Behind a flap in the side of a power station, this part holds a 12 V car socket (26 mm threaded body, 32 flange) and two barrel sockets (8 mm thread, 13 mm nuts). The case wall is 3 mm thick with an opening 46 wide and 110 high. Depths are from its outer face, other sizes from the opening's middle. Two bosses on the wall, for 2.9 mm thread-forming screws, end 13.5 deep, 62 above and below. The flap turns on 3.8 mm pins, on an upright axis 15 to the rear and 3 deep; the wall holds the outer half of each pin. It must stop flush when shut, with its 3 mm thickness in the opening, and again at 105°. Its latch arm, 6 wide, comes in 19 to the front and 13 up, and its 0.8 mm hook needs an edge 16 deep to catch. Plugs are pushed in by hand. 20,000 a year are made.

The floor does most of the work. It is 2.5 mm thick and rests on the wall's bosses at 13.5 mm, so its back lies exactly 16 deep, where the hook catches. The slot for the latch widens toward the front to lead the hook in.

I put the car socket 29 mm above the middle and the barrel sockets 18 and 38 below it. At 20 mm apart, their nuts, 15 mm over the corners, can be turned freely.

The rim closes on the back of the wall and carries the inner halves of the flap's bearings, 4.1 mm in bore. Flap, wall and bay thus go together without a separate hinge pin.

Two ribs ending 3 mm deep stop the shut flap flush. Two more, 8 mm deep, meet its heel at 105°.

It is moulded in flame-retardant PC-ABS, and the open half-bearings need no sliding core.

The model, in CadQuery:

```python
"""Outlet bay. The recess behind the flap, drawn lying on its back:
x points to the rear of the power station, y up, and z out of the wall, whose outer face is at z = 0"""

import math
import cadquery as cq

WALL = 3
PLAY = 0.2
FLAP_W = 46
FLAP_H = 110
FLAP_R = 4
NOTCH_W = 4
PIVOT, PIVOT_D, FLAP_OPEN = FLAP_W / 2 - 8, 3.8, 105  # from the flap's middle
BAY_DEPTH, BAY_T, BAY_SCREWS = 13.5, 2.5, [(0, -62), (0, 62)]
LATCH_X = NOTCH_W - FLAP_W / 2
LATCH_Y = 13
LATCH_W = 6
CAR_AT, JACKS_AT = (-2, 29), [(-2, -18), (-2, -38)]
SMALL_CLEAR = 3.2


def tan(degrees):
    return math.tan(math.radians(degrees))


def level(z):
    """A level workplane at this height."""
    return cq.Workplane("XY", origin=(0, 0, z))


def rounded(width, height, radius):
    """A rectangle with round corners."""
    return cq.Sketch().rect(width, height).vertices().fillet(radius)


def ribs(points, size, height):
    """Ribs which stand on the floor and get thinner towards their tips."""
    grow = height * tan(0.6)
    return (
        level(floor)
        .pushPoints(points)
        .rect(size[0] + 2 * grow, size[1] + 2 * grow)
        .extrude(height, taper=0.6)
    )


def pivot_seats():
    """Half of each of the flap's two bearings."""
    return (
        cq.Workplane("XZ")
        .center(PIVOT, -WALL)
        .circle(PIVOT_D / 2 + 0.15)
        .extrude((FLAP_H + 8) / 2, both=True)
    )


floor, high = -BAY_DEPTH, BAY_DEPTH - WALL

walls = (
    level(floor)
    .placeSketch(rounded(FLAP_W + 6, FLAP_H + 5.6, FLAP_R + 2.5))
    .extrude(high, taper=1)
)
recess = (
    level(floor)
    .placeSketch(rounded(FLAP_W + 1, FLAP_H + 0.4, FLAP_R))
    .extrude(high, taper=-1)
)

ears = level(floor).pushPoints(BAY_SCREWS).rect(14, 10).extrude(-BAY_T).edges("|Z").fillet(2)
plate = (
    level(floor)
    .placeSketch(rounded(FLAP_W + 6, FLAP_H + 5.6, FLAP_R + 2.5))
    .extrude(-BAY_T)
    .union(ears)
    .pushPoints(BAY_SCREWS)
    .circle(SMALL_CLEAR / 2)
    .cutBlind(-BAY_T)
    .pushPoints([CAR_AT])
    .circle(13.2)
    .cutBlind(-BAY_T)
    .pushPoints(JACKS_AT)
    .circle(4.1)
    .cutBlind(-BAY_T)
)

# the shut flap lies on these
shut_ribs = ribs([(-FLAP_W / 2, y) for y in (-45, 45)], (4, 2), high)

# the open flap's heel meets these
heel_x = PIVOT + (FLAP_W / 2 - 0.3 - PIVOT) * math.cos(math.radians(FLAP_OPEN)) - 4
heel_ribs = ribs([(heel_x, y) for y in (-49, 49)], (8, 2), high - 5)

# the latch's slot
latch_slot = (
    cq.Workplane("XZ", origin=(0, LATCH_Y, 0))
    .polyline([
        (LATCH_X - PLAY, -BAY_DEPTH - BAY_T),
        (LATCH_X + 3.5, -BAY_DEPTH - BAY_T),
        (LATCH_X + 3.5, -BAY_DEPTH),
        (LATCH_X - 3, -BAY_DEPTH),
    ])
    .close()
    .extrude(LATCH_W / 2 + 1, both=True)
)

result = (
    walls.cut(recess)
    .union(plate)
    .union(shut_ribs)
    .union(heel_ribs)
    .cut(latch_slot)
    .cut(pivot_seats())
)
```
